- Carries the magnets of a servo motor's rotor and joins them to the shaft.
- The stator opposite is 150 mm long.
- There are 32 arc magnets, glued on in four rings of eight. Each is 5 mm thick and 37 long, curved to a 94 mm seat.
- The shaft seat is 55.08 mm. The shaft is in two lengths that meet at the middle of the core, and the core must stiffen that joint.
- A disc 5 mm thick closes each end.
- Peak torque is 123 Nm, reversing, at up to 3,000 rpm.
- 600 a year.

The joint in the shaft decides the construction. Stacked sheets would lose a little less to eddy currents but would open under bending, so the core is one solid piece of C45, which also carries the magnets' flux.

It is a plain cylinder, 94 mm outside and 150 long, turned and then ground where the magnets are glued. The 55 mm bore is 0.08 mm tight, and the core is heated to go on. That gives roughly 100 MPa on the seat. Each 75 mm half can then pass about 3,500 Nm at a friction of 0.1, far above 123, so the fit needs no key and the surplus grip holds the joint straight.

Eight 10 mm holes on a 75 mm circle take off 0.7 kg. They leave 5 mm of steel towards the bore and 4.5 mm under the magnets. Both ends are chamfered by 0.5 mm, which helps the hot core onto the shaft.

CAD program (OpenSCAD, mm):

```openscad
// Rotor core.

$fn = 96;

STACK = 150;
CORE_D = 94;
CORE_BORE = 55;
CORE_HOLES = [8, 75, 10]; // count, pitch circle diameter, hole diameter
EDGE = 0.5;

eps = 0.01;

// A ring's half section, with its corners chamfered.
module ring_profile(bore, outside, start, end, edge = 0.5) {
    ri = bore / 2;
    ro = outside / 2;
    c = edge;
    polygon([
        [ri + c, start], [ro - c, start],
        [ro, start + c], [ro, end - c],
        [ro - c, end], [ri + c, end],
        [ri, end - c], [ri, start + c]
    ]);
}

difference() {
    rotate_extrude()
        ring_profile(CORE_BORE, CORE_D, 0, STACK, EDGE);

    for (k = [0 : CORE_HOLES[0] - 1])
        rotate([0, 0, k * 360 / CORE_HOLES[0]])
            translate([CORE_HOLES[1] / 2, 0, -eps])
                cylinder(d = CORE_HOLES[2], h = STACK + 2 * eps);
}
```
